- Job: one of two posts that hold a motor deck above the base plate of a robot wheel module and fix its sideways position, on which gear centres depend.
- Datum: top of the base plate. The deck's underside is at 47.6 mm.
- Both plates have a round seat on the post's axis, 7.0 mm in diameter and 1.2 mm deep.
- A #10-32 screw (4.83 mm) runs down through deck and post into a thread in the base plate. Allow 3 kN of clamp.
- Room: a lip 1.3 mm high on the base plate has a round notch for the foot, 9.8 mm in diameter.
- Indoors, with knocks and vibration.
- 800 a year.

The post has to set a height and a position at once, so each end gets a shoulder and a pilot. The shoulders are 47.6 mm apart and take the clamp metal to metal. The pilots are 6.95 mm across, 0.05 under their seats, and 1 mm long in 1.2 mm of depth, so they never bottom before the shoulders bear.

A 9.525 mm body fits the notch. Outside the seat, and inside its 0.2 mm chamfer, it leaves a ring of about 27 mm² to bear: 3000 / 27 = 111 MPa, well under the 276 MPa yield of 6061-T6. The 5.1 mm bore clears the screw and still leaves 0.9 mm of wall in the pilots.

It is drilled from 3/8 inch bar, and the lathe then faces it and turns a pilot on each end.

The part in build123d (millimetres):

```python
"""Thick standoff."""

import math
from collections import namedtuple
from build123d import *

Thread = namedtuple("Thread", "d pitch drill clear")
NO10 = Thread(4.826, 0.794, 4.1, 5.1)  # #10-32
EDGE = 0.3
PLATE_GAP = 47.6
THICK_D = 9.525
PILOT_D = 7
PILOT_PLAY = 0.05
PILOT_L = 1
PILOT_EDGE = 0.2


def stepped(z, *rounds, inside=False, edge=EDGE):
    """Rounds (diameter, z of its top) stacked from z, with every outer corner chamfered."""
    way, points = -1 if inside else 1, []
    for k, (d, top) in enumerate(rounds):
        for level, other, toward in ((z, k - 1, 1), (top, k + 1, -1)):
            step = way * (d - rounds[other][0]) / 2 if 0 <= other < len(rounds) else math.inf
            c = min(edge, step / 2)
            points += [(d / 2 - way * c, level), (d / 2, level + toward * c)][::toward] if c > 0 else [(d / 2, level)]
        z = top
    return points


def bored(z, *rounds, edge=EDGE):
    return stepped(z, *rounds, inside=True, edge=edge)


THICK_STANDOFF = (
    stepped(-PILOT_L, (PILOT_D - PILOT_PLAY, 0), (THICK_D, PLATE_GAP), (PILOT_D - PILOT_PLAY, PLATE_GAP + PILOT_L), edge=PILOT_EDGE),
    bored(-PILOT_L, (NO10.clear, PLATE_GAP + PILOT_L), edge=PILOT_EDGE),
)


def half_section(outer, inner=None):
    inner = inner or [(0, outer[0][1]), (0, outer[-1][1])]
    return Plane.XZ * Face(Wire.make_polygon([*outer, *reversed(inner)]))


section = THICK_STANDOFF

with BuildPart() as piece:
    revolve(half_section(*section), Axis.Z)

result = piece.part
```
